A free-standing barbell rack rests on two of these floor members, 1,000 a year. Measured along the member from the front upright's axis, a 75 mm square upright stands on top at 0 and another at 738 mm behind. Plates 75 mm apart grip the member's sides at each upright, with M18 bolts across it 95 mm ahead of and behind each axis, 37.5 mm above its underside. Rubber feet, 100 mm long, sit under it with centres 648 mm ahead and 1,042 mm behind; each takes two M8 screws 60 mm apart, which go into a tapped plate that is welded inside. A 3 mm plate is welded over each end. At the bolts' height, a 20 mm cross hole for exercise bands is wanted 414 mm ahead, and a 13 mm one 1,068 mm behind. In the worst case 4.5 kN acts 666 mm ahead, applied through the front upright. The whole may be 2,100 mm long, in a gym with sweat and wet mopping.

The side plates fix the width at 75 mm, so I take 75 x 75 x 3 square tube in S235, sawn to 1,814 mm. That runs 12 mm past each foot.

All of the 4.5 kN comes up through the front foot. From there to the first bolt is 648 - 95 = 553 mm, so the tube bends with 2.5 kNm. Its section modulus is about 19,100 mm³, which gives 130 MPa, well under yield. The bolt holes, 20 mm, lie at mid-height of the side walls, where they cost almost no strength.

All holes are drilled in one jig. Under each foot the bottom wall has two 9 mm screw holes and, between them, a 13 mm hole through which the tapped plate is plug-welded. A further 20 mm cross hole lies toward the front and a 13 mm one near the tail. Powder coat keeps sweat and water off the outside. It hardly reaches the inside, where the end plates keep out most of the mop water.

The model, in CadQuery:

```python
"""Base rail; x runs back from its front end, with the front upright's axis at x = 710, and z = 0 is at mid-height."""

import cadquery as cq

SIDES = (-1, 1)
TUBE, TUBE_R = 75, 6
WALL = 3
HALF = TUBE / 2
POST_Y = 738
RAIL_L, RAIL_FRONT = 1814, 710  # the tube, and its reach ahead of the front upright
FOOT_IN = 62  # from the tube's end
FOOT_PITCH = 60
PLUG_WELD_D = 13
BAND_HOLE_IN, TAIL_HOLE_IN, TAIL_HOLE_D = 296, 36, 13
GUSSET_RAIL_PITCH = 190
BOLT_HOLE = 20
M8_HOLE = 9

RAIL_BOLTS = [RAIL_FRONT + y + k * GUSSET_RAIL_PITCH / 2 for y in (0, POST_Y) for k in SIDES]
RAIL_HOLES = [(x, 0) for x in [BAND_HOLE_IN] + RAIL_BOLTS]
TAIL_HOLE = (RAIL_L - TAIL_HOLE_IN, 0)
FEET = (FOOT_IN, RAIL_L - FOOT_IN)
FOOT_SCREWS = (-FOOT_PITCH / 2, FOOT_PITCH / 2)
FOOT_HOLES = [(x + dx, 0) for x in FEET for dx in FOOT_SCREWS]
PLUG_WELDS = [(x, 0) for x in FEET]


def bar(length, size, r):
    """Square bar along x with rounded corners."""
    return cq.Workplane("YZ").rect(size, size).extrude(length).edges("|X").fillet(r)


def tube(length, size=TUBE, r=TUBE_R):
    """Square tube along x."""
    return bar(length, size, r).cut(bar(length, size - 2 * WALL, r - WALL))


side = cq.Workplane("XZ", origin=(0, -HALF, 0))
floor = cq.Workplane("XY", origin=(0, 0, -HALF + WALL))

rail = (
    tube(RAIL_L)
    .copyWorkplane(side)
    .pushPoints(RAIL_HOLES)
    .hole(BOLT_HOLE, TUBE)
    .copyWorkplane(side)
    .pushPoints([TAIL_HOLE])
    .hole(TAIL_HOLE_D, TUBE)
    .copyWorkplane(floor)
    .pushPoints(FOOT_HOLES)
    .hole(M8_HOLE, WALL)
    .copyWorkplane(floor)
    .pushPoints(PLUG_WELDS)
    .hole(PLUG_WELD_D, WALL)
)

result = rail
```
